This part joins a wheel to its axle on an off-road robot.

Wheel side:
- Steel rim with a 60 mm centre hole, a flat seat 156 mm across and five M12 × 1.5 studs on a 114.3 mm circle. The studs have 13 mm knurled seats.

Axle side:
- The steel axle ends in a 36 mm seat, 18 mm long, beyond a 40 mm shoulder.
- Behind the hub a bearing housing is held by five screws with 13 mm heads. They lie on the same 114.3 mm circle, midway between the studs, and must be reached from outside with the hub in place.

Loads on one wheel:
- 2.4 kN down, 1.7 kN sideways at the ground, 260 mm below the axle, and 435 Nm of drive torque.

The wheel must run true. Mud and water are normal. 160 a year.

The side force is the hard case: 1.7 kN × 260 mm = 442 Nm tries to tip the wheel. The worst stud then pulls with 2 × 442 / (5 × 0.057) = 3.1 kN. A 10 mm disc of S355 carries that at about 165 MPa beside the axle, where the pilot adds 2 mm.

The disc is cut from plate, 148 mm across, inside the rim's flat seat. It goes on the 36 mm seat against the shoulder and is welded, so no key or nut can work loose. Welding pulls plate out of true, so the face and the pilot are turned and the stud holes reamed afterwards. The 59.8 mm pilot stands 2 mm proud and centres the rim.

Five notches, 30 mm wide and open to the edge, lie between the studs. A driver passes through them to the housing's screws, and 14 mm of metal remains between each notch and the stud holes next to it.

The part in CadQuery (millimetres):

```python
"""Hub."""

import cadquery as cq

DISC_HOLE = 60
STUDS = 5
STUD_CIRCLE = 114.3
STUD_SEAT = 13
HUB_D = 148
HUB_T = 10
HUB_SCALLOP = 30
HUB_PILOT, HUB_PILOT_L = DISC_HOLE - 0.2, 2
HUB_SEAT = 36

pilot = cq.Workplane("XY").circle(HUB_PILOT / 2).extrude(HUB_PILOT_L)

hub = (
    cq.Workplane("XY")
    .circle(HUB_D / 2)
    .extrude(-HUB_T)
    .polarArray(HUB_D / 2, 180 / STUDS, 360, STUDS)
    .slot2D(2 * HUB_SCALLOP, HUB_SCALLOP)
    .cutBlind(-HUB_T)
    .polarArray(STUD_CIRCLE / 2, 0, 360, STUDS)
    .circle(STUD_SEAT / 2)
    .cutBlind(-HUB_T)
    .union(pilot)
    .faces(">Z")
    .workplane(origin=(0, 0, 0))
    .hole(HUB_SEAT + 0.3)
)

result = hub
```
